We need the piece that joins a pool cleaner's floor pad to its leaning body and leads the water in. Datum: floor z 0, pad axis x = y = 0, x to the back, mm.

- Pad: Ø84 bore, shelf at z 12.5, top z 27; four inward beads, 0.8 high, z 14.7 to 17.7. A disc turns round it, top z 17.
- Valve chamber: its axis leans 45° forward from x 22, z 25. Its Ø56.6 end stands 48 along that, with a recess 4.3 deep. You press a soft Ø52 flange into it: 4 thick plus a 1.5 bead at Ø48.6. Opening Ø36.
- Body: rests at z 35, on a footprint of some 120 × 170 from x −63 to 57. 3.5 mm screws come from both sides at x −33, z 61, through walls whose inner faces are at y ±39; bosses for two more from below stand at x 32, y ±45.
- Ballast: two slugs Ø25 × 12 at x −10, y ±57, each with a 22 mm screw.

Lifting puts 100 N through it. Chlorinated water, sun. Yearly need: 20,000.

The upright pad and the 45° chamber meet here, so the core of the piece is a funnel: a neck of 84 mm that narrows into a tilted seat with a 36 mm mouth. A deck 2.5 mm thick spreads round it, 176 mm across the wings, with its rim at z 28, 11 mm above the disc's hub.

ASA stands the sun and moulds all this in one. Two side slides under the deck form the neck's bead groove, and two more above it form the pilot holes in the posts.

The seat squeezes flange and bead from 5.5 to 4.3 mm, or 22 %, so it must stay square. Side screws alone would let the foot swing about their line and open the seal. The two screws up through the deck stop that. If one pair alone took the 100 N, each screw would carry 50 N.

The side posts are hollow to keep walls even, and 2.3 mm webs tie them to the funnel. A boss under each slug gives its long screw thread below the deck.

CAD program (CadQuery, mm):

```python
"""Foot."""

import math
import cadquery as cq

LEAN = 45
AXIS_X, AXIS_Z = 22, 25
TUBE = cq.Plane(
    origin=(AXIS_X, 0, AXIS_Z),
    xDir=(math.cos(math.radians(LEAN)), 0, math.sin(math.radians(LEAN))),
    normal=(-math.sin(math.radians(LEAN)), 0, math.cos(math.radians(LEAN))),
)
DRAFT = 0.7
PLAY = 0.15

PILOT = 2.8
CLEAR = 4.0
BOSS = 7.0
LONG_L = 22
HUB_Z = 12.5
BEAD_Z = HUB_Z + 2.2
BEAD_H = 3
BEAD = 0.8
RIM_Z, DECK_Z, WALL = 28, 35, 2.5
FOOT_FRONT, FOOT_REAR, FOOT_HALF = -69, 59.5, 88
NECK_R, NECK_Z = 42, HUB_Z
THROAT_S, THROAT_R, SEAT_S, MOUTH_R = 52, 30.8, 48, 18
FOOT_SCREW = (-33, 61)
POST_Y = 28
POST_L = 10.8
STAY_Y, STAY_T, STAY_END = 30.2, 2.3, (-9, 59)
DECK_SCREW = (32, 45)
BALLAST_AT = (-10, 57)
BALLAST_H = 12
WIDEST, FULL, PINCH = 0.45, 2.0, 0.10
CHAMBER_END_R = 28.3


def slope(degrees):
    return math.tan(math.radians(degrees))


def turned(*points):
    """A solid through points (x, z), turned about z."""
    return cq.Workplane("XZ").polyline(points).close().revolve(360, (0, 0), (0, 1))


def peg(at, y0, y1, d, draft):
    """A core pin along y at (x, z): d across at y0, and growing by the draft toward y1."""
    length = abs(y1 - y0)
    return cq.Solid.makeCone(d / 2, d / 2 + length * slope(draft), length,
                             cq.Vector(at[0], y0, at[1]), cq.Vector(0, y1 - y0, 0))


def spot(x0, x1, z, half, angle):
    """The point of a section at that angle from its front, round by its left side."""
    c, s = -math.cos(angle), math.sin(angle)
    r = (abs(c) ** FULL + abs(s) ** FULL) ** (-1 / FULL)
    u = c * r
    y = half * s * r * (1 - PINCH * max(u, 0) ** 2)
    along = WIDEST + u / 2 + (0.5 - WIDEST) * u * u
    return cq.Vector(x0 + (x1 - x0) * along, -y, z)


def foot_outline(z, inset):
    points = [spot(FOOT_FRONT + inset, FOOT_REAR - inset, z, FOOT_HALF - inset, k * math.pi / 14) for k in range(28)]
    return cq.Wire.assembleEdges([cq.Edge.makeSpline(points, periodic=True, parameters=list(range(29)))])


def throat(radius, z, top_radius, station):
    """The funnel from the upright neck to the leaning tube."""
    bottom = cq.Workplane("XY", origin=(0, 0, z)).circle(radius).val()
    top = cq.Workplane(TUBE).workplane(offset=station).circle(top_radius).val()
    return cq.Solid.makeLoft([bottom, top], True)


def foot_seat():
    """The chamber's seat, which keeps a rim on its low side only."""
    socket = turned((0, SEAT_S), (CHAMBER_END_R + PLAY, SEAT_S), (CHAMBER_END_R + 0.3, THROAT_S + 1), (0, THROAT_S + 1))
    opening = cq.Workplane("XY").box(58, 100, THROAT_S + 1 - SEAT_S, centered=False).translate((-8, -50, SEAT_S))
    return socket.union(opening).val().moved(TUBE.location)


def foot_mouth():
    """The mouth in the seat; it runs straight down."""
    seat = cq.Workplane(TUBE).workplane(offset=SEAT_S)
    upper = seat.circle(MOUTH_R).val()
    lower = seat.circle(MOUTH_R + 0.2).val().translate(cq.Vector(0, 0, -6))
    return cq.Solid.makeLoft([upper, lower], True)


def stay(side):
    """The web that ties a post to the throat."""
    (x, z), (end, low) = FOOT_SCREW, STAY_END
    start, top = x + BOSS / 2 - 0.5, z + PILOT / 2
    above = cq.Workplane("XZ").polyline([(start, top), (end, low), (end, top)]).close().extrude(FOOT_HALF, both=True)
    return (
        cq.Workplane("XY", origin=((start + end) / 2, side * STAY_Y, DECK_Z - 1))
        .rect(end - start, STAY_T)
        .extrude(top - DECK_Z + 1, taper=DRAFT)
        .cut(above)
    )


x, z = FOOT_SCREW
foot = cq.Workplane(obj=cq.Solid.makeLoft(
    [foot_outline(RIM_Z, 0), foot_outline(DECK_Z - 2.5, 0.06), foot_outline(DECK_Z - 0.8, 1), foot_outline(DECK_Z, 2.2)], True))
foot = foot.cut(cq.Solid.makeLoft([foot_outline(RIM_Z - 1, WALL - 0.2), foot_outline(DECK_Z - WALL, WALL + 0.4)]))
foot = foot.union(throat(NECK_R, DECK_Z, THROAT_R, THROAT_S)).cut(foot_seat())
foot = foot.union(turned(
    (0, NECK_Z), (NECK_R - 1, NECK_Z), (NECK_R - 0.15, NECK_Z + 1.5), (NECK_R - 0.13, BEAD_Z - 0.1),
    (NECK_R - BEAD - 0.1, BEAD_Z + 0.2), (NECK_R - BEAD - 0.1, BEAD_Z + 1.2),
    (NECK_R - 0.1, BEAD_Z + BEAD_H + 0.2), (NECK_R + 0.1, DECK_Z - WALL), (0, DECK_Z - WALL)))

for side in (-1, 1):
    # A hollow post for the screw through each shell
    post = (
        cq.Workplane("XY", origin=(x, side * (POST_Y + POST_L / 2), DECK_Z))
        .rect(BOSS + 1.2, POST_L + 0.6)
        .extrude(z - DECK_Z + BOSS / 2, taper=DRAFT)
        .faces(">Z").edges(">Y" if side > 0 else "<Y").chamfer(1.2)
    )
    hollow = (
        cq.Workplane("XY", origin=(x, side * (POST_Y + POST_L / 2 + 0.5), DECK_Z - WALL))
        .rect(BOSS - 3, POST_L - 4)
        .extrude(z - DECK_Z - 1, taper=DRAFT)
    )
    foot = foot.union(post).union(stay(side)).cut(hollow)
    foot = foot.cut(peg(FOOT_SCREW, side * (POST_Y - 1), side * (POST_Y + POST_L + 1), PILOT - 0.2, 0.5))
    # The boss under each ballast slug
    place = (BALLAST_AT[0], side * BALLAST_AT[1], DECK_Z)
    boss = turned((0, -1), (BOSS / 2 + 0.15, -1), (BOSS / 2, BALLAST_H - LONG_L - 1), (0, BALLAST_H - LONG_L - 1))
    pilot = turned((0, 1), (PILOT / 2 + 0.05, 1), (PILOT / 2 - 0.08, BALLAST_H - LONG_L - 2), (0, BALLAST_H - LONG_L - 2))
    foot = foot.union(boss.translate(place)).cut(pilot.translate(place))

foot = foot.cut(turned((0, NECK_Z), (NECK_R - WALL + 0.1, NECK_Z), (NECK_R - WALL - 0.3, DECK_Z - WALL), (0, DECK_Z - WALL)))
foot = foot.cut(throat(NECK_R - WALL - 0.3, DECK_Z - WALL, THROAT_R - 3.5, SEAT_S - WALL))
foot = foot.cut(foot_mouth())
foot = foot.cut(
    cq.Workplane("XY", origin=(0, 0, DECK_Z))
    .pushPoints([(DECK_SCREW[0], side * DECK_SCREW[1]) for side in (-1, 1)])
    .circle(CLEAR / 2)
    .extrude(-WALL)
)

result = foot
```
